The middle of a racing quadcopter needs a removable cover over its electronics that leaves the rear of a warm heat sink, from about 40 mm behind the datum, open to the air. Taking the centreline, the side motors' line and the top of the supporting frame as datum (x right, y forward, z up, in mm), M3 screws enter the frame, whose sides stand at x = ±85, at (±80, -81), and three more at (0, 7) and (±25.5, -31) come down through a separate trim piece, whose feet, 8.5 mm across, stand in the cover at z = 14. The cover meets a lamp panel's upper edge at y = 48, z = 14, 107 mm wide, and side fairings at x = ±91 whose edges fall from z = 5 at y = 9 to z = 1 at y = -128, and between the two the rim of the nose shell, which runs straight from the panel's ends to (±90.4, 10) at z = 5; it carries only wind and handling, gets no hotter than about 60 °C, and 40 are built a year.

Forty covers a year don't pay for a mould, so this one is printed. PETG keeps its shape at 60 °C, where PLA begins to soften.

The skin is made of flat facets, 2 mm thick or more, and stops about 0.6 mm short of the lamp panel and the fairings. Behind the middle it divides into two narrow tails along the sides, which leaves the sink open between them. Slender tails would flap, so each has a rib 4.8 mm wide beneath its rear part, hanging beside the frame.

Five posts stand on the frame and carry the screw loads straight down. The two rear ones have 10.5 mm wells, with 2 mm of plastic under the screw heads. The three in front are 13 mm across, with 9.4 mm sockets for the trim's feet; the 0.9 mm play takes up the scatter of two printed pieces. The cover prints with its facets up, so support marks stay inside.

CAD program (build123d, mm):

```python
"""Centre cover. x and y are the brief's, but the top of the frame, the brief's z = 0, is at z = 150 here (FRAME_TOP)."""

import math
from collections import Counter
from build123d import *

ARM_Z = 95
ARM_T = 6
DECK_T = 2
ARM_TOP = ARM_Z + ARM_T
DECK_TOP = ARM_TOP + DECK_T


def pairs(*places):
    """Each place and its twin on the left."""
    return [(side * x, *rest) for x, *rest in places for side in (1, -1)]


SPACER_L = 45
COVER_SCREWS = pairs((80, -81))
FRAME_Z = DECK_TOP + SPACER_L
FRAME_TOP = FRAME_Z + DECK_T
LAYER = 0.2
WALL = 2
SEAM = 0.6
PRINTED_HOLE = 3.5
LAMP_APEX_Y = 132
LAMP_BASE_Y = 48
LAMP_HALF = 53.5
LAMP_APEX_Z = 125
LAMP_TILT = 25
LAMP_SLOPE_L = (LAMP_APEX_Y - LAMP_BASE_Y) / math.cos(math.radians(LAMP_TILT))
LAMP_BASE_Z = LAMP_APEX_Z + LAMP_SLOPE_L * math.sin(math.radians(LAMP_TILT))
COVER_EDGE_X, COVER_SIDE_Z, COVER_TAIL_Z, COVER_TOP = 90.4, 155, 151, 177
COVER_WELL_D = 10.5
COVER_SEAT = 2
COVER_RIB_X, COVER_RIB_FRONT, COVER_RIB_Z = 85.6, -74, 144  # rib under each tail
TRIM_SCREWS = [(0, 7, 168.5), *pairs((25.5, -31, 168.5))]  # x, y, height of the head's seat
TRIM_FOOT_D, TRIM_FOOT_Z, TRIM_PLAY = 8.5, 164, 0.9  # the play takes up the scatter of two prints and their paint
TRIM_SOCKET_D, TRIM_BOSS_D = TRIM_FOOT_D + TRIM_PLAY, 13  # in the centre cover
COVER = {
    "sill": (0, LAMP_BASE_Y - SEAM, LAMP_BASE_Z), "shoulder": (LAMP_HALF - SEAM / 2, LAMP_BASE_Y - SEAM, LAMP_BASE_Z),
    "flank": (COVER_EDGE_X, 9, COVER_SIDE_Z), "tail1": (COVER_EDGE_X, -126, COVER_TAIL_Z), "tail2": (COVER_EDGE_X - 1.2, -126, COVER_TAIL_Z + 0.3),
    "crown": (0, 12.5, 170), "brow": (22, 3, COVER_TOP), "corner": (34, -41, 166), "arch1": (0, 1, 166), "arch2": (9, -8, 167), "arch3": (22, -36.5, 164), "beak": (0, -28.5, 172),
}
TRIM_FACETS = "crown brow arch1, arch1 brow arch2, brow arch3 arch2, brow corner arch3"
COVER_FACETS = f"""sill shoulder crown, shoulder brow crown, shoulder corner brow, shoulder flank corner, flank tail1 tail2, flank tail2 corner,
    {TRIM_FACETS}, arch1 arch2 beak, arch2 arch3 beak"""


def facet_list(facets):
    return [facet.split() for facet in facets.split(",")]


def flat_faces(points):
    """One face through the points if they lie in a plane, else a fan of triangles."""
    start, *rest = (Vector(point) for point in points)
    normal = (rest[0] - start).cross(rest[-1] - start).normalized()
    flat = all(abs((point - start).dot(normal)) < 1e-7 for point in rest)
    return [Face(Wire.make_polygon([start, *others])) for others in ([rest] if flat else zip(rest, rest[1:]))]


def faceted(corners, facets, below):
    """The solid between flat facets and the same facets drawn through the corners `below`."""
    facets = facet_list(facets)
    edges = Counter(tuple(sorted(edge)) for facet in facets for edge in zip(facet, facet[1:] + facet[:1]))
    sides = [[level[name] for name in facet] for facet in facets for level in (corners, below)]
    sides += [[corners[a], corners[b], below[b], below[a]] for (a, b), count in edges.items() if count == 1]
    return Solid(Shell([face for side in sides for face in flat_faces(side)])).fix().clean()


def skin(corners, facets):
    """A shell under the facets, WALL thick or more, in whole layers."""
    drop = dict.fromkeys(corners, WALL)
    for facet in facet_list(facets):
        a, b, c = (Vector(corners[name]) for name in (facet[0], facet[1], facet[-1]))
        level = abs((b - a).cross(c - a).normalized().Z)
        drop.update({name: max(drop[name], WALL / max(level, 0.45)) for name in facet})
    return faceted(corners, facets, {name: (x, y, z - LAYER * math.ceil(drop[name] / LAYER)) for name, (x, y, z) in corners.items()})


def room_under(corners, facets, into=(0, 0, -1)):
    """All that lies under a skin and a little way into it: bosses and ribs end there."""
    return faceted(corners, facets, {name: (x, y, 0) for name, (x, y, z) in corners.items()}).moved(Location(into))


def at(height, places):
    return [(x, y, height) for x, y, *_ in places]


UP = (Align.CENTER, Align.CENTER, Align.MIN)

with BuildPart() as bosses:
    with Locations((*COVER_SCREWS[0], FRAME_TOP)):
        Cylinder(COVER_WELL_D / 2 + WALL, 30, align=UP)
    with Locations(*at(FRAME_TOP, TRIM_SCREWS[:2])):
        Cylinder(TRIM_BOSS_D / 2, 30, align=UP)
    with Locations((COVER_RIB_X, COVER_RIB_FRONT, COVER_RIB_Z)):
        Box(10, 60, 30, align=(Align.MIN, Align.MAX, Align.MIN))
    add(room_under(COVER, COVER_FACETS), mode=Mode.INTERSECT)
with BuildPart() as cover:
    add(skin(COVER, COVER_FACETS))
    add(bosses.part)
    mirror(about=Plane.YZ)
    with Locations(*at(FRAME_TOP + COVER_SEAT, COVER_SCREWS)):
        Cylinder(COVER_WELL_D / 2, 10, align=UP, mode=Mode.SUBTRACT)
    with Locations(*at(TRIM_FOOT_Z, TRIM_SCREWS)):
        Cylinder(TRIM_SOCKET_D / 2, 10, align=UP, mode=Mode.SUBTRACT)
    with Locations(*at(COVER_TOP, COVER_SCREWS + TRIM_SCREWS)):
        Hole(PRINTED_HOLE / 2)

result = cover.part
```
